- Gives an earthing bolt its thread on the steel beam of an outdoor disconnector.
- Datum: the beam's front face. Two places, 170 mm either side of the beam's middle and 25 mm below its top.
- The beam's wall is 4 mm thick, with a Ø11 hole at each place. The beam belongs to a welded frame that is galvanised as a whole.
- Bolt: M10 x 20, with a washer Ø20 and 2 mm thick, pressing on the lug of an earth cable.
- Load: the bolt's tightening, and fault current to earth.
- Rain and damp for life; the bolt must still come out for service.
- 1,200 a year.

The beam's 4 mm wall would give an M10 thread fewer than three turns, and nobody can hold a nut inside a closed section. A boss 10 mm long gives more than six turns. The bolt has 18 mm below its washer, so all of them are used with a lug up to 8 mm thick, and with a thinner one the bolt's tip runs on into the beam's hole.

The outside is Ø20, equal to the washer, so the lug is backed over its whole clamped area. The 10 mm of height also lifts the lug clear of the weld round the boss's foot.

It is S235, like the beam that it is welded to: drilled and parted from bright bar, then galvanised with the frame. The thread is cut only after that. Zinc would otherwise fill it. The earth current does not depend on the thread: most of it passes from the lug straight into the boss's galvanised end. Left bare, the thread would rust in the damp and seize the bolt. So the bolt goes in with medium-strength thread locker, which fills the thread and still yields to a spanner, and it gets fresh locker each time it has been out.

The part in FreeCAD (millimetres):

```python
"""Beam boss."""

import FreeCAD as App
import Part
from FreeCAD import Vector

BEAM_BOSS = (20, 10)

outside = BEAM_BOSS[0]
bore = 10
length = BEAM_BOSS[1]

piece = Part.makeCylinder(outside / 2, length)
piece = piece.cut(Part.makeCylinder(bore / 2, length + 2, Vector(0, 0, -1)))

result = piece
Part.show(result)
```
